- Heated vacuum vessel of a sample centrifuge, for rotors up to 270 mm across.
- Datum: rotor axis, face of the drive's closing plate; z up, in mm.
- Drive: 84 mm magnet discs face each other through that plate, 136 across, held from below by six M5 on radius 59. The spindle's plate, 130 across with an 89.9 spigot, seats at z = 25 on three M5 on radius 57. An M6 sensor reads the upper disc's rim at z = 6.5.
- Lid: glass rests at z = 154.5 on a seal 6 wide, mean radius 156, and presses with 7.7 kN.
- Deck: underside at z = 141, opening 327, six M5 on radius 174; spills must not pass.
- Heater band: 320 bore, z = 27 to 77.
- Rear port at z = 96: G1/4 thread 19 long, 2 mm washer outside, nut inside.
- Sensors, earth and cable ties: M4, underneath.
- Water and ethanol vapour, 60 °C. 300 a year.

Full vacuum, even heat and many mounting faces call for one thick piece without joints. I sand cast it in A356 aluminium, turn and drill it, and coat only the inside with fluorocarbon. The outside stays bare for heater and earth.

The bore is 300 mm. At the port, flats on both sides leave 8.5 mm of wall, so the thread ends at radius 142, 7 mm from the largest rotor.

The wall is 10 mm thick and spreads the band's heat. The floor is 13 mm; as a plain free-edged disc its stress is about 1.2 x 0.101 x (150 / 13)² = 16 MPa. Round the 90 mm well it thickens to 25 mm. Screws enter there from both sides, all in blind holes, as a through hole would leak. The sensor's hole stops 3.5 mm short of the well.

O-ring grooves surround the well above and below. The rim is 13 mm wide and holds the lid seal in a groove 5 mm deep. A flange 12 mm thick hangs the vessel from the deck, with a third O-ring groove against spills.

The part in CadQuery (millimetres):

```python
"""Chamber."""

import cadquery as cq

HEIGHT = 340
THIN, THICK = 1.5, 2
DECK = 283
TRIM_T = 2
BAND = 8
GUARD_T = 4
GLASS_T = 25
GASKET_T = 2
FLOAT_UP = 1.5
FRAME_TOP = HEIGHT - THIN - TRIM_T - GUARD_T
GLASS_Z = FRAME_TOP - BAND - THIN - GASKET_T - FLOAT_UP - GLASS_T
WELL, RIM = 140, GLASS_Z - 2.5
BORE_R, WALL_R, RIM_R, FLANGE_R, FLANGE_T, FLANGE_SCREW_R = 150, 160, 163, 181, 12, 174
WELL_R, BOSS_R, BOSS_H, PAN_T = 45, 68, 12, 13
SEAL_R = 153
SEAL_W = 6
SEAL_DEEP = 5
RING_D = 95
DECK_RING_D = 330
RING_DEEP = 2.3
RING_W = 4
PLATE_SCREW_R, CUP_SCREW_R, PORT_Z = 57, 59, 236
PROBE_AT, FUSE_AT, BOND_AT, ANCHORS_AT = (125, -45), (125, 45), (80, 105), ((100, 0), (45, 120), (100, -85))  # M4 holes under the floor
PICKUP_TURN, PICKUP_Z, PICKUP_TAP = -60, 6.5, (16.5, 19.5)  # a blind hole for the sensor that reads the spindle through the well's wall
PAN = WELL + BOSS_H + PAN_T
PORT_HOLE, SPOT_D, SPOT_IN, SPOT_OUT = 13.5, 22.5, BORE_R + 0.5, WALL_R - 1  # the port is spot-faced on both sides

TOP, LEDGE_Z, PAN_Z = RIM - WELL, DECK - THICK - WELL, PAN - WELL
O_RINGS = [(RING_D, 0), (RING_D, PAN_Z - RING_DEEP), (DECK_RING_D, LEDGE_Z - RING_DEEP)]
GROOVES = [(SEAL_R, SEAL_R + SEAL_W, TOP - SEAL_DEEP, TOP),
           *[(d / 2, d / 2 + RING_W, z, z + RING_DEEP) for d, z in O_RINGS]]
PITCH = {3: 0.5, 4: 0.7, 5: 0.8, 6: 1, 8: 1.25}


def tapped(places, d, depth, drilled=None):
    """Tapped holes that go along the normal from their places, or against it if the depths are negative."""
    tool = places.circle(d / 2).extrude(depth)
    if drilled:
        tool = tool.union(places.circle((d - PITCH[d]) / 2).extrude(drilled))
    return tool


def port_rod(d, y0, y1):
    return cq.Workplane("ZX", origin=(0, y0, PORT_Z - WELL)).circle(d / 2).extrude(y1 - y0)


part = (
    cq.Workplane("XZ")
    .moveTo(WELL_R, 0)
    .lineTo(BOSS_R, 0)
    .lineTo(BOSS_R, BOSS_H - 5)
    .tangentArcPoint((5, 5))
    .lineTo(WALL_R - 14, BOSS_H)
    .tangentArcPoint((14, 14))
    .lineTo(WALL_R, LEDGE_Z - FLANGE_T - 3)
    .tangentArcPoint((3, 3))
    .lineTo(FLANGE_R, LEDGE_Z - FLANGE_T)
    .lineTo(FLANGE_R, LEDGE_Z)
    .lineTo(RIM_R, LEDGE_Z)
    .lineTo(RIM_R, TOP)
    .lineTo(BORE_R, TOP)
    .lineTo(BORE_R, PAN_Z + 8)
    .tangentArcPoint((-8, -8))
    .lineTo(WELL_R, PAN_Z)
    .close()
    .revolve(360, (0, 0), (0, 1))
)

for r0, r1, z0, z1 in GROOVES:
    part = part.cut(cq.Workplane("XY", origin=(0, 0, z0)).circle(r1).circle(r0).extrude(z1 - z0))

flange_screws = cq.Workplane("XY", origin=(0, 0, LEDGE_Z)).polarArray(FLANGE_SCREW_R, 0, 360, 6)
plate_screws = cq.Workplane("XY", origin=(0, 0, PAN_Z)).polarArray(PLATE_SCREW_R, 0, 360, 3)
cup_screws = cq.Workplane("XY").polarArray(CUP_SCREW_R, 30, 360, 6)
floor_screws = cq.Workplane("XY", origin=(0, 0, BOSS_H)).pushPoints([PROBE_AT, FUSE_AT, BOND_AT, *ANCHORS_AT])
part = (
    part.cut(tapped(flange_screws, 5, -FLANGE_T))
    .cut(tapped(plate_screws, 5, -12, -15))
    .cut(tapped(cup_screws, 5, 15, 18))
    .cut(tapped(floor_screws, 4, 6, 7.2))
)

# the pickup's hole also clears the fillet outside the boss
pickup = (
    tapped(cq.Workplane("YZ", origin=(BOSS_R, 0, PICKUP_Z)), 6, -PICKUP_TAP[0], -PICKUP_TAP[1])
    .union(cq.Workplane("YZ", origin=(BOSS_R - 2, 0, PICKUP_Z)).circle(3).extrude(4))
    .rotate((0, 0, 0), (0, 0, 1), PICKUP_TURN)
)
part = part.cut(pickup)

part = (
    part.cut(port_rod(PORT_HOLE, SPOT_IN, SPOT_OUT))
    .cut(port_rod(SPOT_D, BORE_R - 2, SPOT_IN))
    .cut(port_rod(SPOT_D, SPOT_OUT, WALL_R + 1))
)

result = part
```
